A robot arm's foot has to be fixed to a bench whose bolts only come up from below. Design the adapter between them, for 3,000 arms a year. From the robot's axis, the bench offers four M10 bolts at (±38, ±60) mm and two 8 mm pins at (±60, 0). The foot is Ø150, with four ears bolted from above by M8 × 20 screws on a 170 mm circle at 45°. An ear and its washer take up 11.6 mm of each screw. The foot is located by two 8 mm pins, 64 mm out at 105° and 285°. The tipping moment reaches 619 N m when a brake slips. The footprint may be 170 mm square. It stands indoors and gets splashed.

The bench's bolts lie 71 mm from the axis, under the robot's foot, so no head or nut can go on top. They screw into the plate itself, and so do the foot's M8 screws.

That sets the thickness: 10 mm of steel gives the M8 screws 8.4 mm of thread. Tipping over the plate's edge, the far M10 bolts pull 619,000 ÷ 250 = 2.5 kN each, which S235 threads carry easily.

A 150 mm square with 5 mm corners covers the foot and its ears, and leaves at least 9 mm of metal outside every hole. The outline is cut by laser. The holes are drilled in a jig, because pins and threads need truer holes than a laser leaves in 10 mm plate. The pins' holes are then reamed: to 8 H7 for the foot's pins, which are pressed in, and to a sliding fit for the bench's pin at (60, 0). Paint keeps rust off.

Two round holes for the bench's pins would jam if their 120 mm spacing differed from the bench's by a few hundredths of a millimetre. So the hole at (-60, 0) is a slot 8 mm wide and 10 mm long, along x, which gives its pin 1 mm each way. It is milled, not reamed, its width to the same sliding fit.

The part in FreeCAD (millimetres):

```python
"""Bench plate."""

import math

import FreeCAD as App
import Part
from FreeCAD import Vector

BENCH_PLATE, BENCH_THICKNESS = 150, 10
BENCH_BOLT, BENCH_BOLTS, BENCH_DOWELS = 10, (76, 120), 60  # four M10 bolts and two dowels come up through the bench
BENCH_SLOT = 10, 8  # takes the dowel at -x, and any error in the dowels' spacing
FOOT_CIRCLE = 85
BASE_DOWELS = 64


def around(radius, angles):
    """Places on a circle."""
    return [Vector(radius * math.cos(math.radians(a)), radius * math.sin(math.radians(a)), 0) for a in angles]


def evenly(count, start=0):
    return [start + k * 360 / count for k in range(count)]


def slot(length, width, centre):
    """A slot's face, long in x, by its overall length."""
    x, r = (length - width) / 2, width / 2
    edges = [
        Part.LineSegment(Vector(-x, -r, 0), Vector(x, -r, 0)).toShape(),
        Part.Arc(Vector(x, -r, 0), Vector(x + r, 0, 0), Vector(x, r, 0)).toShape(),
        Part.LineSegment(Vector(x, r, 0), Vector(-x, r, 0)).toShape(),
        Part.Arc(Vector(-x, r, 0), Vector(-x - r, 0, 0), Vector(-x, -r, 0)).toShape(),
    ]
    return Part.Face(Part.Wire(edges)).translated(centre)


FOOT_ANGLES, DOWEL_ANGLES = evenly(4, 45), (105, 285)
BENCH_HOLES = [(x * BENCH_BOLTS[0] / 2, y * BENCH_BOLTS[1] / 2) for x in (-1, 1) for y in (-1, 1)]

plate = Part.makeBox(BENCH_PLATE, BENCH_PLATE, BENCH_THICKNESS, Vector(-BENCH_PLATE / 2, -BENCH_PLATE / 2, 0))
plate = plate.makeFillet(5, [e for e in plate.Edges if e.BoundBox.ZLength > BENCH_THICKNESS / 2])

spots = around(FOOT_CIRCLE, FOOT_ANGLES) + around(BASE_DOWELS, DOWEL_ANGLES) + around(BENCH_DOWELS, [0])
holes = [Part.makeCylinder(4, BENCH_THICKNESS, spot) for spot in spots]
holes += [Part.makeCylinder(BENCH_BOLT / 2, BENCH_THICKNESS, Vector(*spot, 0)) for spot in BENCH_HOLES]
holes.append(slot(*BENCH_SLOT, Vector(-BENCH_DOWELS, 0, 0)).extrude(Vector(0, 0, BENCH_THICKNESS)))

result = plate.cut(holes)
Part.show(result)
```
